We need a lid between the gripper's greased cam and its open jaw slots. It hangs under a flat seat in the head; measure heights from that seat.

The seat lies in a 39.6 mm bore. Three M2.5 screws come down through it, 16.5 mm from the axis at 0, 120 and 240 degrees, and end 0.9 mm below the seat. Their holes are 3.7 mm wide for the first 1.4 mm above it, with a 0.5 mm chamfer at the mouth. The cam turns 1.4 mm below the seat, and the jaws slide 0.2 mm above it.

Rollers of 5 mm, one under each jaw at 60, 180 and 300 degrees, travel between 9 and 14 mm from the axis, and 0.3 mm further at each end. They are fitted from below with the lid in place. When the head is off, the jaws must not fall out. 500 a year, indoors.

Only 1.4 mm separates seat and cam, so this is a sheet part: 304 stainless, 1 mm thick, which leaves 0.4 mm over the cam. A turret press punches it without a blanking die of its own, a fair choice for 500 a year.

The disc is 39.4 mm across, 0.1 mm clear of its bore on each side, and so centres the cover. Its three slots are 5.6 mm wide, 0.3 mm clear of the rollers on each side, so these pass through from below. The slot ends lie 0.3 mm beyond the rollers' last position and hold the jaws in when the head is off.

One millimetre of sheet gives an M2.5 screw only about two turns. I draw a collar 0.5 mm up around each hole and tap it, for 1.5 mm of thread in all. The screws end 0.9 mm below the seat, so they hold by 1.4 mm, or three turns. The collars are 3.5 mm outside and stand free in the 3.7 mm holes.

Collars of 0.9 mm would reach past the holes' chamfers and centre the cover, but they can't be formed: over a 2.3 mm hole for a forming tap, each would take 4.9 mm³ of metal, and the hole yields only 4.2 mm³ even without a pilot hole. At 0.5 mm each takes 2.7 mm³, which allows a 1.3 mm pilot hole. Collars that low end within the chamfers, so the centring falls to the disc's rim.

The part in CadQuery (millimetres):

```python
"""Centre cover, collars up. z = 0 is its underside; the head's seat is at z = 1."""

import math
import cadquery as cq

STROKE = 10  # on the gripped diameter
JAW_TRAVEL = STROKE / 2
JAW_ANGLES = (60, 180, 300)
SMALL_SCREW = 2.5
COVER_D = 39.4  # its rim centres it in the head's 39.6 mm bore
COVER_T = 1
COVER_SLOT_W = 5.6
COVER_SCREW_R = 16.5
COVER_COLLAR_D = SMALL_SCREW + COVER_T
COVER_COLLAR_H = 0.5  # drawn from the metal of a 2.3 mm hole
FOLLOWER_OPEN = 14
OVERTRAVEL = 0.3


def turned(x, y, angle):
    """The point x, y turned about the axis."""
    c, s = math.cos(math.radians(angle)), math.sin(math.radians(angle))
    return x * c - y * s, x * s + y * c


COVER_SCREWS = [turned(-COVER_SCREW_R, 0, a) for a in JAW_ANGLES]


def cover_slots():
    """The rollers pass through them, and keep the sliders in the head when that is taken off."""
    return (
        cq.Workplane("XY")
        .polarArray(FOLLOWER_OPEN - JAW_TRAVEL / 2, JAW_ANGLES[0], 360, 3)
        .slot2D(JAW_TRAVEL + 2 * OVERTRAVEL + COVER_SLOT_W, COVER_SLOT_W)
        .extrude(COVER_T)
    )


cover = (
    cq.Workplane("XY")
    .circle(COVER_D / 2)
    .extrude(COVER_T)
    .cut(cover_slots())
    .pushPoints(COVER_SCREWS)
    .circle(COVER_COLLAR_D / 2)
    .extrude(COVER_T + COVER_COLLAR_H)
    .pushPoints(COVER_SCREWS)
    .circle(SMALL_SCREW / 2)
    .cutBlind(COVER_T + COVER_COLLAR_H)
)

result = cover
```
